Two joints of a robot arm end their travel when a round steel nose, 10 mm in diameter, reaches the end of a curved groove. Design the cushion that sits in each groove end. The groove is 11 mm wide and 8 mm deep and ends in a half circle; at the centre of that half circle is a pocket 10 mm in diameter and 2 mm deeper. The nose's tip runs 0.5 mm above the groove's floor. Contact should begin when the nose's centre is 2.5 mm short of the half circle's centre. The motor can then press with up to 4.2 kN, and a rare run-away with 10.5 kN, after which the cushion may be replaced. The cushion must stay put without tools or screws, indoors, for years. Each arm has four, so 800 are needed a year.

I mould it in urethane of 95 Shore A. At 4.2 kN the nose presses with 4200 / (8.7 × 7) = 69 MPa, so the piece is squeezed hard and hands the force on to the metal behind it. 

The pad fills the half circle and is hollowed to the nose's own 5 mm radius, so the nose meets a surface and not a line. That leaves 3 mm of urethane at the middle. The pad is 7.5 mm high and ends 0.5 mm below the groove's rim, clear of the link that slides past.

A round foot, 10.2 mm across and 2 mm deep, is pressed into the 10 mm pocket and holds by its 0.2 mm of squeeze. It reaches under the nose's path, flush with the floor. The shape has no undercut across the parting plane between pad and foot, so a simple two-part mould makes it.

The part in FreeCAD (millimetres):

```python
"""Stop buffer. J1 and J3 take the same."""

import math

import FreeCAD as App
import Part
from FreeCAD import Vector

nose = 10
deep = 8
reach = 2.5
stop_play = 0.5
buffer_foot = 2
buffer_squeeze = 0.2

wide = nose + 2 * stop_play
hollow = math.sqrt((nose / 2) ** 2 - reach ** 2)
profile = Part.Wire([
    Part.Arc(Vector(0, -wide / 2, 0), Vector(wide / 2, 0, 0), Vector(0, wide / 2, 0)).toShape(),
    Part.LineSegment(Vector(0, wide / 2, 0), Vector(0, hollow, 0)).toShape(),
    Part.Arc(Vector(0, hollow, 0), Vector(nose / 2 - reach, 0, 0), Vector(0, -hollow, 0)).toShape(),
    Part.LineSegment(Vector(0, -hollow, 0), Vector(0, -wide / 2, 0)).toShape(),
])
piece = Part.Face(profile).extrude(Vector(0, 0, deep - stop_play))
foot = Part.makeCylinder((wide - 1 + buffer_squeeze) / 2, buffer_foot, Vector(0, 0, -buffer_foot))
piece = piece.fuse(foot).removeSplitter()

result = piece
Part.show(result)
```
